Two linear actuators lift a robot's arm. Design the piece that ties their rear ends to the rail on the deck; 120 are needed a year.

- The rail is a 38.1 mm wide T-slot profile that takes M8 slot nuts along its top. A groove 16.1 mm wide and 3.8 mm deep crosses it right under the actuators' pin.
- The pin lies across the rail, 13.9 mm above it. It is 16 mm thick between the actuators and 12 mm in their eyes.
- The eyes are 20 mm wide, centred 56 mm to either side of the rail's middle. The actuators' bodies, 46 mm wide on the same centres, begin 19.5 mm from the pin's axis.
- Each actuator is rated to push with 3 kN, forward and down, at 22 to 32 degrees to the rail.
- Outdoors, hosed down.

The rated load is 6 kN, and up to 5.6 kN of it runs along the rail. Slot nuts would have to hold that by friction, so a 16 mm tenon, 3.5 mm deep, drops into the rail's groove and takes it in bearing. Two M8 screws, 25 mm either side of the pin, only hold the piece down through a 6 mm foot.

The pin would bend badly if it stuck out far. The cross block is therefore 91.6 mm long and ends 0.2 mm from each eye. Its ends reach in behind the actuators' bodies, but no corner there lies more than 19.2 mm from the pin's axis, so the bodies swing clear. Beyond the rail it works as a short beam: 3 kN × 37 mm = 111 N m, about 55 MPa at the corners of its section of 26 × 27 mm with the bore taken out. 6061 carries that easily.

The piece is milled from solid. Radii of 7 mm where foot and block meet suit the cutter and ease the corner.

CAD program (FreeCAD, mm):

```python
"""Actuator anchor. The origin lies on the pin's axis, over the rail's middle; x runs along the rail, z up."""

import FreeCAD as App
import Part
from FreeCAD import Vector

Y = Vector(0, 1, 0)
Z = Vector(0, 0, 1)
BOTH = (-1, 1)
CLEAR = {3: 3.4, 4: 4.5, 5: 5.5, 6: 6.6, 8: 9}  # ISO 273 medium
DECK = 220
RAIL = 38.1
RAIL_TOP = DECK + RAIL
TENON_W = 16
TENON_H = 3.5
ANCHOR = (-15, 272)
ACTUATOR_Y = 56
CROSS_PIN_D = 16

low, half = RAIL_TOP - ANCHOR[1], ACTUATOR_Y - 10.2

plate = Part.makeBox(72, 38, 6, Vector(-36, -19, low))
plate = plate.makeFillet(4, [e for e in plate.Edges if e.BoundBox.ZLength > 5])
block = Part.makeBox(26, 2 * half, 13 - low, Vector(-13, -half, low))
anchor = plate.fuse(block).removeSplitter()

# upright inner corners between plate and block
corners = [
    e for e in anchor.Edges
    if e.BoundBox.ZLength > 5
    and abs(abs(e.CenterOfMass.x) - 13) + abs(abs(e.CenterOfMass.y) - 19) < 0.01
]
anchor = anchor.makeFillet(7, corners)

tenon = Part.makeBox(TENON_W, 2 * half, TENON_H, Vector(-TENON_W / 2, -half, low - TENON_H))
anchor = anchor.fuse(tenon).removeSplitter()

anchor = anchor.cut(Part.makeCylinder(CROSS_PIN_D / 2, 2 * half, Vector(0, -half, 0), Y))
for s in BOTH:
    anchor = anchor.cut(Part.makeCylinder(CLEAR[8] / 2, 6, Vector(s * 25, 0, low), Z))

result = anchor
Part.show(result)
```
